Four 1.5 mm sheet panels lean inward at 30° to form a mower's hinged hood; this part joins their lower edges and closes the hood on a foam seal. With the floor's top as datum, the panels start 3 mm up and measure 762 × 720 mm outside. The foam is 9 mm high and 15 mm wide, 708 × 666 mm over its outside, and should be squeezed by about 30%, which takes some 160 N. Hinges are fixed through the front panel at ±98 and ±168 mm, 20 mm up it; a latch through the rear one at ±18 mm, 28 mm up. Two 50 N gas springs push near the rear corners, on pins 238 mm behind the middle; each one's bracket takes two M5 screws, 251 and 265 mm behind the middle and 292 mm out. The magnet of the hood's safety switch takes two M4 screws on the right, 283 and 329 mm behind the middle and 274 mm out. Air vents, 104 mm long, lie low in the side panels at ±187 mm, and rain that enters there must stay outside the seal. One per machine, 50 a year.

The part must be flat where it meets the foam and sloped where it meets the panels. I cut a ring from one sheet of 3 mm 5052-H32 and bend tabs up from its edges, 120° round a 4 mm radius, to lie against the panels.

The ring's underside stands 6.4 mm above the floor and squeezes the 9 mm foam by 2.6 mm. Its 670 × 634 mm opening lies just inside the foam, so the foam bears over its full width.

Front and rear have one tab 600 mm wide. It backs the hinges and the latch with 3 mm of metal and stiffens the ring against the foam's push. Each side has three short tabs, placed clear of the vents. Rain from a vent falls through the gap between panel and ring, outside the seal.

At the rear the ring widens inward by 53 mm on each side, which gives the gas springs' brackets a seat.

The model, in CadQuery:

```python
"""Hood frame. A flat ring that ties hinges, latch and gas springs together and presses the seal. Rain from the vents falls outside it.
+x is forward, -y the right side; z is up from the lawn, so the floor's top lies at z = 430."""

import math
import cadquery as cq

FRAME_L, FRAME_W, FRAME_Z = 762, 720, 386  # over the rails; underside
RAIL = 40
RAIL_TOP = FRAME_Z + RAIL
PLATE_T, FLOOR_T = 3, 4  # deck and brackets; floor and shelf, which take M4 threads
FLOOR_Z = RAIL_TOP + FLOOR_T
SEAL_T = 9
SEAL_SQUEEZE = 2.6
CLEAR = {3: 3.2, 4: 4.5, 5: 5.5, 6: 6.6, 8: 9, 10: 11}  # clearance holes
HOOD_Z = 433
HOOD_TOP = 880
TOP_L = 248
TOP_W = 214
PANEL_T = 1.5
SIDE_LEAN = math.degrees(math.atan2((FRAME_W - TOP_W) / 2, HOOD_TOP - HOOD_Z))
END_LEAN = math.degrees(math.atan2((FRAME_L - TOP_L) / 2, HOOD_TOP - HOOD_Z))
RIVET_HOLE = 5
HOOD_FRAME_Z, HOOD_FRAME_OPENING, HOOD_FRAME_PAD, TAB_BEND = FLOOR_Z + SEAL_T - SEAL_SQUEEZE, (670, 634), (-239, 264), 4  # the frame inside the hood
SIDE_TABS, END_TABS = [(-273, 50, 42), (0, 130, 78), (273, 50, 42)], [(0, 600, 42)]  # middle, width, reach up the panel
SIDE_RIVETS, REAR_RIVETS = [(-273, 28), (0, 28), (273, 28), (-48, 65), (48, 65)], [(x, 28) for x in (-270, -130, 130, 270)]
HINGE_Y = 133
HINGE_HOLES = 70
HINGE_UP = 20
STRUT_X = (105, -238)
STRUT_Y = 292
CLEVIS_SCREWS = (13, 27)
LATCH_SCREWS = [(-18, 28), (18, 28)]
EAR = 10
UNITS = {  # case, sockets, level, places (x, y, turn)
    "Hood magnet": ((36, 16, 13), 0, HOOD_FRAME_Z + PLATE_T, [(-306, -274, 0)]),
}
BOTH = (1, -1)


def polar(r, degrees):
    return r * math.cos(math.radians(degrees)), r * math.sin(math.radians(degrees))


def mirrored(points):
    return [(s * x, y) for s in BOTH for x, y in points]


STRUT_HEAD_SCREWS = [(STRUT_X[1] - x, s * STRUT_Y) for s in (-1, 1) for x in CLEVIS_SCREWS]

side_out, side_up = polar(1, SIDE_LEAN)
end_out, end_up = polar(1, END_LEAN)
SIDE_PANELS = [cq.Plane((0, -s * FRAME_W / 2, HOOD_Z), (s, 0, 0), (0, -s * side_out, side_up)) for s in BOTH]  # right, left
END_PANELS = [cq.Plane((s * FRAME_L / 2, 0, HOOD_Z), (0, s, 0), (s * end_out, 0, end_up)) for s in BOTH]  # front, rear
HINGE_RIVETS = mirrored([(HINGE_Y + s * HINGE_HOLES / 2, HINGE_UP) for s in BOTH])
case, _, _, magnets = UNITS["Hood magnet"]
MAGNET_SCREWS = [(x + s * (case[0] + EAR) / 2, y) for x, y, _ in magnets for s in BOTH]
TAB_HOLES = [  # panel, places, diameter
    *[(side, SIDE_RIVETS, RIVET_HOLE) for side in SIDE_PANELS],
    (END_PANELS[1], REAR_RIVETS, RIVET_HOLE),
    (END_PANELS[0], HINGE_RIVETS, RIVET_HOLE),
    (END_PANELS[1], LATCH_SCREWS, CLEAR[6]),
]


def tab_section(span, lean, reach):
    """A tab of the hood frame against the inside of a panel, and where the frame's edge lies."""
    corner, up = cq.Vector(span / 2, HOOD_Z) - cq.Vector(*polar(PANEL_T, lean)), cq.Vector(*polar(1, 90 + lean))
    apex = corner + up * ((HOOD_FRAME_Z - corner.y) / up.y)
    outer = TAB_BEND + PLATE_T
    bend_x = apex.x - outer * math.tan(math.radians(45 + lean / 2))
    edge = bend_x - 1.5
    tip = corner + up * reach
    inner_tip = tip - cq.Vector(*polar(PLATE_T, lean))

    def on_bend(r, degrees):
        x, y = polar(r, degrees)
        return bend_x + x, HOOD_FRAME_Z + outer + y

    section = (
        cq.Workplane("YZ")
        .moveTo(edge - 2, HOOD_FRAME_Z)
        .lineTo(bend_x, HOOD_FRAME_Z)
        .threePointArc(on_bend(outer, (lean - 90) / 2), on_bend(outer, lean))
        .lineTo(tip.x, tip.y)
        .lineTo(inner_tip.x, inner_tip.y)
        .lineTo(*on_bend(TAB_BEND, lean))
        .threePointArc(on_bend(TAB_BEND, (lean - 90) / 2), (bend_x, HOOD_FRAME_Z + PLATE_T))
        .lineTo(edge - 2, HOOD_FRAME_Z + PLATE_T)
        .close()
    )
    return section, edge


sides, ends = (FRAME_W, SIDE_LEAN), (FRAME_L, END_LEAN)

(x, y), (pad_x, pad_y) = (size / 2 for size in HOOD_FRAME_OPENING), HOOD_FRAME_PAD
half = [(-x, -pad_y), (pad_x, -pad_y), (pad_x, -y), (x, -y)]
opening = (
    cq.Workplane("XY", origin=(0, 0, HOOD_FRAME_Z))
    .polyline(half + [(u, -v) for u, v in half[::-1]])
    .close()
    .extrude(PLATE_T)
    .edges("|Z")
    .fillet(5)
)

part = (
    cq.Workplane("XY", origin=(0, 0, HOOD_FRAME_Z))
    .rect(*[2 * tab_section(*face, END_TABS[0][2])[1] for face in (ends, sides)])
    .extrude(PLATE_T)
    .edges("|Z")
    .chamfer(10)
    .cut(opening)
)
for places, d in ((STRUT_HEAD_SCREWS, CLEAR[5]), (MAGNET_SCREWS, CLEAR[4])):
    screws = cq.Workplane("XY", origin=(0, 0, HOOD_FRAME_Z)).pushPoints(places).circle(d / 2).extrude(PLATE_T)
    part = part.cut(screws)

for k, (face, tabs) in enumerate([(sides, SIDE_TABS), (ends, END_TABS)] * 2):
    for middle, width, reach in tabs:
        tab = tab_section(*face, reach)[0].extrude(width / 2, both=True)
        part = part.union(tab.translate((middle, 0, 0)).rotate((0, 0, 0), (0, 0, 1), 90 * k))

for panel, places, d in TAB_HOLES:
    part = part.cut(cq.Workplane(panel).pushPoints(places).circle(d / 2).extrude(-(PANEL_T + PLATE_T + 0.5)))

result = part
```
